The blade that carries wafers is bolted to the lid of a small housing at the end of a robot arm, and this lid is the part to design. Take the wrist's axis as datum, x forward. The housing is a 48 mm wide block, round about the axis at the back and ending at x = 70 mm. It has M2.5 threads at (51, ±16) and (−4.5, ±18). A mapping sensor hangs under the lid by two M2 screws at (61, ±8.5). The blade lies flat on top, held by one M4 screw at (30, 0), and draws vacuum at (35, ±13) through O-rings; M3 elbows feed these ports from below. The sensor's lead runs back along y = 0, 0.6 mm under the lid. Blade and wafer weigh 1 kg, centred up to 200 mm ahead of the axis. It works in ISO class 4 air, and the yearly need is 200.

The blade's level depends on this face, so the lid is milled from solid 6061 and anodised. It follows the housing's outline and is 4.5 mm thick, which gives the blade's M4 screw six turns without an insert. That screw may reach at most 4.5 mm below the top face: the thread goes right through, and a longer screw would press on the sensor's lead.

The load tips the blade over the lid's front edge: 9.81 N × 132 mm / 38 mm is about 34 N in that screw, which is little for M4.

All fixing screws sink below the face, the M2.5 heads in 2.6 mm and the M2 heads in 2.1 mm deep counterbores, so the blade touches only the lid. Each vacuum port is an M3 thread right through. An elbow enters from below, and a 5.6 mm seat, 0.8 mm deep, holds the O-ring on top.

The upper edges are rounded by 1.5 mm, so no sharp edge catches gloves or wipes. A shallow slot, 28 × 10 mm and 1.5 mm deep, lies over the wrist.

Without a key, only friction keeps the blade from turning about its one screw, and a sideways knock of 10 N at the load's centre puts 10 N × 170 mm = 1.7 N m on it, enough to risk a slip. So the slot is a keyway, 10 H9 wide after anodising. The blade's designer is asked for a key on the blade's underside to fit it, 10 h9 wide, 16 mm long and 1.2 mm high, with its middle 21.5 mm behind the screw. The key's back end, 29.5 mm from the screw, then takes the knock with 1.7 N m / 29.5 mm = 58 N. The fit has at most 0.07 mm of play there, which lets the load's centre move by 0.4 mm.

CAD program (CadQuery, mm):

```python
"""Mount lid."""

import cadquery as cq


def both_sides(*spots):
    return [(x, side * y) for x, y in spots for side in ((1, -1) if y else (1,))]


CLEAR = {2: 2.4, 2.5: 2.9, 3: 3.4, 4: 4.5, 5: 5.5, 6: 6.6}
SINK = {2: 4.2, 2.5: 5.2, 3: 6.2, 4: 8, 5: 9.5, 6: 12}  # counterbores
MOUNT_R = 24
MOUNT_END = 70
MOUNT_LID_T = 4.5
MOUNT_ROUND = 1.5
MOUNT_CORNER = 1.6
MOUNT_SCREWS, MAPPER_SCREWS, VACUUM_PORTS = both_sides((51, 16), (-4.5, 18)), both_sides((61, 8.5)), both_sides((35, 13))
BLADE_TAPS, LID_SLOT = [(30, 0)], (8.5, 28, 10, 1.5)  # slot for the blade's key: middle, length, width (H9 after anodising), depth

LID_SINK = 2.1

MOUNT_SINK, PORT_SEAT = 2.6, (5, 0.8)

lid = (
    cq.Workplane("XY")
    .moveTo(0, -MOUNT_R)
    .lineTo(MOUNT_END, -MOUNT_R)
    .lineTo(MOUNT_END, MOUNT_R)
    .lineTo(0, MOUNT_R)
    .threePointArc((-MOUNT_R, 0), (0, -MOUNT_R))
    .close()
    .extrude(MOUNT_LID_T)
    .edges("|Z").edges(">X").fillet(MOUNT_CORNER)
    .faces(">Z").edges().fillet(MOUNT_ROUND)
)

lid = (
    lid.copyWorkplane(cq.Workplane("XY", origin=(0, 0, MOUNT_LID_T)))
    .pushPoints([(LID_SLOT[0], 0)])
    .slot2D(*LID_SLOT[1:3])
    .cutBlind(-LID_SLOT[3])
    .pushPoints(MOUNT_SCREWS)
    .cboreHole(CLEAR[2.5], SINK[2.5], MOUNT_SINK)
    .pushPoints(MAPPER_SCREWS)
    .cboreHole(CLEAR[2], SINK[2], LID_SINK)
    # threads at their major diameter
    .pushPoints(VACUUM_PORTS)  # barbed elbows go in from below; a blade's O-rings lie in the seats
    .cboreHole(3, PORT_SEAT[0] + 0.6, PORT_SEAT[1])
    .pushPoints(BLADE_TAPS)
    .hole(4)
)

result = lid
```
